- Holds five windings of a mains transformer apart, and the pins to which their ends are soldered. It is later cast in resin.
- Datum: centre of the core's limb, z along it, x up, y across.
- Limb: 25 mm wide (y), 20 mm high. Core window: 37.5 mm long, 12.5 mm wide on each side of the limb. At least 2 mm of resin must fit between bobbin and core at the sides.
- Windings in order along z, width x depth: two high-voltage sections, 4.1 x 7.5 mm, 280 V each; one low, 3 x 4 mm, 16.5 V; two mains, 4.2 x 7.5 mm.
- An unbroken wall must part mains from low voltage.
- Inner wire ends must rise without crossing their own turns.
- Eight 1 mm pins point up: high-voltage end at y = -12; its return at -12 and the low winding at 4 and 12; mains at -12, -4, 4 and 12.
- 2,000 a year.

Five windings in a 37.5 mm window call for thin walls with exact spacing, so the bobbin is moulded. Glass-filled PBT of class V0 resists flame and bears soldering at the pins.

- **Tube:** 37 mm long, with a 25.3 x 20.4 mm bore that slides over the limb.
- **Cheeks:** six, standing 8.5 mm out from the tube, 1 mm more than the deepest winding. They are 45.1 mm wide, which leaves 2.45 mm to the core on each side for resin. At the top they rise 11.4 mm to carry the pins.
- **Thickness:** the three cheeks with pins are 2.6 mm at mid-height and about 2.1 mm at the top, so just over 0.5 mm remains on each side of a pin hole. The mains barrier is also 2.6 mm. The other two are 1.4 mm, to save length.
- **Slots:** 2 mm wide, in three cheeks, for the inner wire ends. The mains barrier and both end cheeks have none.

The mould parts through the tube's axis, so slots and pin holes draw straight out; a slide from each end forms the bore.

CAD program (CadQuery, mm):

```python
"""Bobbin."""

from math import radians, tan
import cadquery as cq

DRAFT, LOW_DRAFT = 1, 0.6
LIMB, STACK = 25, 20
BORE, TUBE_T, BOBBIN_R = (STACK + 0.4, LIMB + 0.3), 1.4, 1.4
TUBE_H, TUBE_W = (size + 2 * TUBE_T for size in BORE)
HIGH, LOW, PRIMARY = (4.1, 7.5), (3, 4), (4.2, 7.5)  # width and build of a winding
CHAMBERS = [HIGH, HIGH, LOW, PRIMARY, PRIMARY]  # the high winding's earthy end lies next to the low one
RAIL_T, CHEEK_T, CHEEK_OUT, CHEEK_TOP, CHEEK_R = 2.6, 1.4, 8.5, 23, 5
CHEEK_WALLS = [RAIL_T, CHEEK_T, RAIL_T, RAIL_T, RAIL_T, CHEEK_T]
SLOTTED, LEAD_SLOT, LEAD_Y = (1, 2, 4), 2, 8  # the inner ends rise in slots; the end cheeks and the mains barrier are whole
WIDTHS = [width for width, build in CHAMBERS]
CHEEKS = [sum(CHEEK_WALLS[:k] + WIDTHS[:k]) + (wall - sum(CHEEK_WALLS + WIDTHS)) / 2 for k, wall in enumerate(CHEEK_WALLS)]
BOBBIN_L = 37
PIN_D, PIN_L, PIN_SEAT = 1, 13, 3.5
COIL_PINS = {  # winding, cheek, y
    "high": (0, 0, -12), "return": (1, 2, -12), "low 1": (2, 2, 12), "low 2": (2, 2, 4),
    "a1": (3, 4, -12), "a2": (3, 4, -4), "b1": (4, 4, 12), "b2": (4, 4, 4)}
PIN_AT = [(y, CHEEKS[cheek]) for winding, cheek, y in COIL_PINS.values()]


def drafted(x0, x1, width):
    """An outline that narrows both ways from the mould's parting at x = 0."""
    side = [(x, width / 2 - abs(x) * tan(radians(LOW_DRAFT))) for x in (x1, 0, x0)]
    return side + [(x, -y) for x, y in side[::-1]]


def flared(plane, width, height, length, draft):
    """A rectangular core that widens along the plane's normal."""
    flare = 2 * length * tan(radians(draft))
    return (
        plane.rect(width, height)
        .workplane(offset=length)
        .rect(width + flare, height + flare)
        .loft(ruled=True)
    )


bottom, wide = -TUBE_H / 2 - CHEEK_OUT, TUBE_W + 2 * CHEEK_OUT

cheeks = cq.Workplane("XZ", origin=(0, wide, 0))
for z, wall in zip(CHEEKS, CHEEK_WALLS):
    cheeks = cheeks.polyline([(x, z + dz) for x, dz in drafted(bottom, CHEEK_TOP, wall)]).close()
cheeks = cheeks.extrude(2 * wide)

outline = (
    cq.Workplane("XY", origin=(0, 0, -BOBBIN_L / 2))
    .polyline(drafted(bottom, CHEEK_TOP, wide))
    .close()
    .extrude(BOBBIN_L)
    .edges("|Z")
    .edges("<X or >X")
    .fillet(CHEEK_R)
)
bobbin = cheeks.intersect(outline)

slot = flared(cq.Workplane("YZ", origin=(TUBE_H / 2, 0, 0)), LEAD_SLOT, RAIL_T, CHEEK_TOP, DRAFT)
for k in SLOTTED:
    for y in (-LEAD_Y, LEAD_Y):
        bobbin = bobbin.cut(slot.translate((0, y, CHEEKS[k])))

tube = (
    cq.Workplane("XY", origin=(0, 0, -BOBBIN_L / 2))
    .polyline(drafted(-TUBE_H / 2, TUBE_H / 2, TUBE_W))
    .close()
    .extrude(BOBBIN_L)
    .edges("|Z")
    .edges("<X or >X")
    .fillet(BOBBIN_R)
)
bore = flared(cq.Workplane("XY"), *BORE, BOBBIN_L / 2, LOW_DRAFT)
pins = (
    cq.Workplane("YZ", origin=(CHEEK_TOP - PIN_SEAT, 0, 0))
    .pushPoints(PIN_AT)
    .circle(PIN_D / 2)
    .extrude(PIN_L)
)

result = bobbin.union(tube).cut(bore).cut(bore.mirror("XY")).cut(pins)
```
